Paraffin at about 65 °C is stored in three narrow tanks, and their upright walls are needed in a form that welds up tight and cheaply. Each tank stands on a floor sheet of 76 x 244 mm, 1.5 thick, and hangs from a top sheet whose underside lies 235 above the floor's lower face; the top's opening is 73 x 241. Tanks stand side by side at a pitch of 82. Each must hold at least 3.5 litres, with one adhesive heating mat, 66 wide, that runs from 160 up one short end, under the floor, to 160 up the other. Every tank is closed by identical wall pieces, two a tank, six a machine, 1,200 a year.

Two identical pieces to close a rectangle means an L: one long side and one short end, with a single bend between them. Turned by half a turn, the second closes the box, and only two upright seams remain instead of four. I cut it from 1.5 mm 304, the same thickness as floor and top, so all the welds join equal edges. The long side is 242.5 mm, because it butts against the inside of the other piece's end. The short side is 76, the tank's full width. At 233.5 high it stands on the floor sheet and meets the top. Inside, 73 x 241 x 233.5 gives 4.1 L. The faces stay plain, and the floor's welds are ground flush where the mat crosses them, so the mat lies flat. Neighbouring tanks keep 6 mm apart.

CAD program (OpenSCAD, mm):

```openscad
// Tank wall.

$fn = 96;

SHEET = 1.5;
BEND = 1.5;
TANK_W = 76;
TANK_L = 244;
TANK_H = 235;

function polar(r, angle, centre = [0, 0]) = centre + r * [cos(angle), sin(angle)];

// The right side and the rear end of a welded box; turned round, its other two walls.
module box_wall(w, l, high, t = SHEET, r = BEND) {
    centre = [w / 2 - r - t, l / 2 - r - t];
    step = 360 / $fn;

    translate([0, 0, t])
        linear_extrude(high - t)
            polygon(concat(
                [[w / 2, t - l / 2]],
                [for (a = [0 : step : 90]) polar(r + t, a, centre)],
                [[-w / 2, l / 2], [-w / 2, l / 2 - t]],
                [for (a = [90 : -step : 0]) polar(r, a, centre)],
                [[w / 2 - t, t - l / 2]]
            ));
}

box_wall(TANK_W, TANK_L, TANK_H);
```
